An elbow joint on a teaching robot is held by one M3 thumb screw. Every time the forearm swings, it rubs under the screw's head and could unscrew it. I want a small part between the two that can't turn with the forearm.

The pivot is a plastic spigot, 7.7 mm across, with the screw through its centre. Measured from the forearm's outer face, the spigot ends at 0.8 mm. Two flats, 5.4 mm apart, run back 1.3 mm from its end. The spigot doesn't turn with the forearm. The forearm has an 8 mm hole, and the screw's head is 9.5 mm across.

The head must press on this part and never on the spigot, so that a spring in the joint stays loaded. The joint's friction is about 20 N mm. Make 4,000 a year.

A washer with a flatted hole does it: the flats hold it to the spigot, and the forearm rubs on the washer instead of the screw's head.

It is laser-cut from stainless steel 304, which stands the rubbing without a coating, and tumbled. A flat outline needs no tool.

It is 1.2 mm thick. The spigot enters only 0.8 mm, so the head has 0.4 mm to go before it could touch the spigot. The hole is 7.9 mm across its round sides and 5.6 mm across its flats, 0.2 mm looser than the spigot, so it drops on by hand.

The outside is 10.5 mm across. It overlaps the edge of the forearm's 8 mm hole by 1.25 mm all round, and leaves a 1.3 mm ring at the narrowest place. Even if the washer takes all 20 N mm, the flats see only about 4 N each, at a lever of 2.7 mm.

CAD program (FreeCAD, mm):

```python
"""Keyed washer. The spigot's flats hold it, so that the forearm can't turn the screw."""

import math

import FreeCAD as App
import Part
from FreeCAD import Vector

PILOT_D = 7.7  # the spigot, which sits in the forearm's 8 mm hole
KEY_WASHER_D, KEY_WASHER_T = 10.5, 1.2  # under the screw's head
KEY_FLATS = 5.4
KEY_PLAY = 0.2


def keyed_hole_outline():
    r = (PILOT_D + KEY_PLAY) / 2
    y = (KEY_FLATS + KEY_PLAY) / 2
    x = math.sqrt(r**2 - y**2)
    return Part.Wire([
        Part.Arc(Vector(x, -y, 0), Vector(r, 0, 0), Vector(x, y, 0)).toShape(),
        Part.LineSegment(Vector(x, y, 0), Vector(-x, y, 0)).toShape(),
        Part.Arc(Vector(-x, y, 0), Vector(-r, 0, 0), Vector(-x, -y, 0)).toShape(),
        Part.LineSegment(Vector(-x, -y, 0), Vector(x, -y, 0)).toShape(),
    ])


hole = Part.Face(keyed_hole_outline()).extrude(Vector(0, 0, KEY_WASHER_T))
washer = Part.makeCylinder(KEY_WASHER_D / 2, KEY_WASHER_T).cut(hole)

result = washer
Part.show(result)
```
